Inside each foam wing of a 0.94 kg drone, a carbon rod from the body meets the wing's spar. The foam cannot carry the bending between them, so a joining piece must.

- The rod is solid, 3.9 mm across. The spar is a tube of 5 mm. Their axes cross in one plane at 33.5°.
- Taking the crossing as datum: the rod comes from inboard and may be cut off anywhere beyond the crossing. The spar runs outboard and may start wherever suits.
- A sleeve of the wing's root rib sits on the same rod and ends 6.7 mm inboard of the crossing.
- In a 5 g pull-up the piece passes 1.5 N m from spar to rod.
- One shape should serve the left and the right wing.
- 10,000 a year, two per aircraft.

Two round members at an angle call for a forked sleeve. I mould it in glass-filled nylon with walls of about 1.1 mm, symmetrical enough to be turned over for the other wing.

The rod passes right through a 21 mm sleeve, from 6 mm inboard of the crossing, just clear of the rib, to 15 mm outboard. Its bore is 4.0 mm, which leaves 0.05 mm all round for glue. A closed bore would need a second sliding core, beside the one for the spar's socket. Instead the bore is open above, below and above again in three equal lengths, so two mould halves form it.

The spar plugs into a blind socket that starts 9.5 mm from the crossing. There its floor still leaves 1.1 mm of wall to the rod's bore. The socket is 5.05 mm at the bottom and widens with draft to 5.37 mm at its mouth, where 0.9 mm of wall is left.

At the socket's floor the sleeve is 7.2 mm over 5.05, with a section modulus of 27.8 mm³. So 1,500 / 27.8 = 54 MPa, about half of what moist PA6-GF30 bears.

The part in CadQuery (millimetres):

```python
"""Root joiner. Sits on the front rod, and takes the spar's root."""

import math
import cadquery as cq


def steps(a, b, count):
    return [a + (b - a) * k / count for k in range(count + 1)]


DRAFT = 0.6

ROD_V, ROD_D = (-172, -68), 3.9  # v of the wing's two joining rods, of which the front one passes through this part; their diameter
SPAR, SPAR_D = ((136, ROD_V[0]), (475, 52)), 5  # x (outboard) and v (aft) on the aircraft: where its line crosses the front rod, and of its tip
SPAR_SWEEP = math.atan2(SPAR[1][1] - SPAR[0][1], SPAR[1][0] - SPAR[0][0])
JOINER_WALL = 1.1
JOINER_THROUGH = (-6, 15)
JOINER_SOCKET = (9.5, 25)

through = ROD_D
branch = SPAR_D
way = cq.Vector(math.cos(SPAR_SWEEP), math.sin(SPAR_SWEEP), 0)

# The outside of a joiner: a sleeve along x, and one that branches off it.
sleeve = (
    cq.Workplane("YZ", origin=(JOINER_THROUGH[0], 0, 0))
    .circle(through / 2 + JOINER_WALL)
    .extrude(JOINER_THROUGH[1] - JOINER_THROUGH[0])
)
branch_sleeve = (
    cq.Workplane(cq.Plane(origin=(0, 0, 0), xDir=(-way.y, way.x, 0), normal=way))
    .circle(branch / 2 + JOINER_WALL)
    .extrude(JOINER_SOCKET[1])
)
fork = sleeve.union(branch_sleeve)

# The straight bore is 0.1 over its rod, for the glue. It is open by turns above and below, so that it needs no slide.
half, marks = through / 2 + 0.05, steps(*JOINER_THROUGH, 3)
for a, b, side in zip(marks, marks[1:], (1, -1, 1)):
    bay = (
        cq.Workplane("YZ", origin=(a, 0, 0))
        .moveTo(-half, 0)
        .threePointArc((0, -side * half), (half, 0))
        .lineTo(half, side * through)
        .lineTo(-half, side * through)
        .close()
        .extrude(b - a)
    )
    fork = fork.cut(bay)

# The branch's bore is 0.05 over at its bottom and widens with draft.
bottom = (branch + 0.05) / 2
long = JOINER_SOCKET[1] - JOINER_SOCKET[0]
socket = cq.Solid.makeCone(
    bottom,
    bottom + long * math.tan(math.radians(DRAFT)),
    long,
    pnt=way * JOINER_SOCKET[0],
    dir=way,
)
fork = fork.cut(cq.Workplane(obj=socket))

result = fork
```
